In a meter cabinet, tenants' neutral cables and the earth electrode conductor are each clamped to a common copper bar by a terminal. Design that terminal.

- The bar is 40 wide and 5 thick, and lies flat on the cabinet's steel back.
- One M6 stud stands on the bar's middle line for each terminal. Three studs stand 28 apart along the bar. There is no second fixing.
- The cable, 4 AWG to 300 kcmil, arrives square to the bar and parallel to the back.
- It is clamped by an M16 wire screw, driven from the front with 31 N m. The terminal must not turn on its stud.
- Current: 200 A continuous.
- Twelve thousand are needed a year.

One stud alone can't resist 31 N m, so the terminal has to brace itself on the bar. I extrude an L with a small rib under its block. The rib stands 0.2 mm from the bar's edge and reaches 4 mm down beside it, which leaves 1 mm to the steel back. When the screw is tightened, the rib's corner bears 12.5 mm off the stud's axis, with 31 / 0.0125 = 2.5 kN.

The extrusion is 6061-T6, sawn 25 mm long, so neighbours at 28 mm pitch keep 3 mm between them. The tang is 6 mm thick with a 6.4 mm hole. The block is 24 mm deep and 40 mm high, with a 17 mm bore and a 1 mm lead-in for the strands. Over the bore 16 mm remain for the thread, eight turns. The screw clamps with about 9.7 kN, which pulls the 4 mm walls beside the bore with 50 MPa on average. Tin keeps the joint with copper sound.

CAD program (FreeCAD, mm):

```python
"""Neutral lug. It hangs on one stud; a rib against the bus's edge keeps it from turning when its screw is tightened."""

import FreeCAD as App
import Part
from FreeCAD import Vector

FIT = 0.2
BUS_W = 40
LUG_W, LUG_L, LUG_BLOCK, LUG_H, LUG_TANG, LUG_END = 25, 46, 24, 40, 6, 10
LUG_BORE, LUG_BORE_Z, LUG_SCREW, LUG_HOLE = 17, 15.5, 16, 6.4  # UL 486: 4 AWG to 300 kcmil
LUG_FAR = LUG_L - LUG_END
LUG_RIB_W, LUG_RIB_H = 6, 4
LUG_SCREW_Y = LUG_FAR - LUG_BLOCK / 2
LUG_CORNER, LUG_MOUTH = 0.8, 1  # radius of the extrusions, lead-in for the cables


def field(x0, x1, y0, y1):
    """A rectangle by its edges."""
    return [(x0, y0), (x1, y0), (x1, y1), (x0, y1)]


def along_x(points, x0, x1, r):
    """Extrudes a polygon drawn in (y, z) and rounds its corners."""
    corners = [Vector(x0, y, z) for y, z in points]
    section = Part.Face(Part.makePolygon(corners + corners[:1]))
    bar = section.extrude(Vector(x1 - x0, 0, 0))
    return bar.makeFillet(r, [e for e in bar.Edges if e.BoundBox.XLength > (x1 - x0) / 2])


def lug_section(toe, face, heel, height, tang):
    """An extruded L: the tang runs from toe to face, the block from face to heel."""
    return [(toe, 0), (heel, 0), (heel, height), (face, height), (face, tang), (toe, tang)]


def cable_mouth(spot, inward, bore):
    """Lead-in of a cable's bore; the spot lies on the mouth."""
    return Part.makeCone(bore / 2 + LUG_MOUTH, bore / 2, LUG_MOUTH, spot, inward)


face, rib = LUG_FAR - LUG_BLOCK, BUS_W / 2 + FIT

lug = along_x(lug_section(-LUG_END, face, LUG_FAR, LUG_H, LUG_TANG), -LUG_W / 2, LUG_W / 2, LUG_CORNER)
lug = lug.fuse(along_x(field(rib, rib + LUG_RIB_W, -LUG_RIB_H, LUG_RIB_H), -LUG_W / 2, LUG_W / 2, LUG_CORNER))
lug = lug.removeSplitter()

lug = lug.cut(Part.makeCylinder(LUG_BORE / 2, LUG_BLOCK, Vector(0, face, LUG_BORE_Z), Vector(0, 1, 0)))
lug = lug.cut(cable_mouth(Vector(0, LUG_FAR, LUG_BORE_Z), Vector(0, -1, 0), LUG_BORE))
lug = lug.cut(Part.makeCylinder(LUG_SCREW / 2, LUG_H - LUG_BORE_Z, Vector(0, LUG_SCREW_Y, LUG_BORE_Z)))
lug = lug.cut(Part.makeCylinder(LUG_HOLE / 2, LUG_TANG))

result = lug.removeSplitter()
Part.show(result)
```
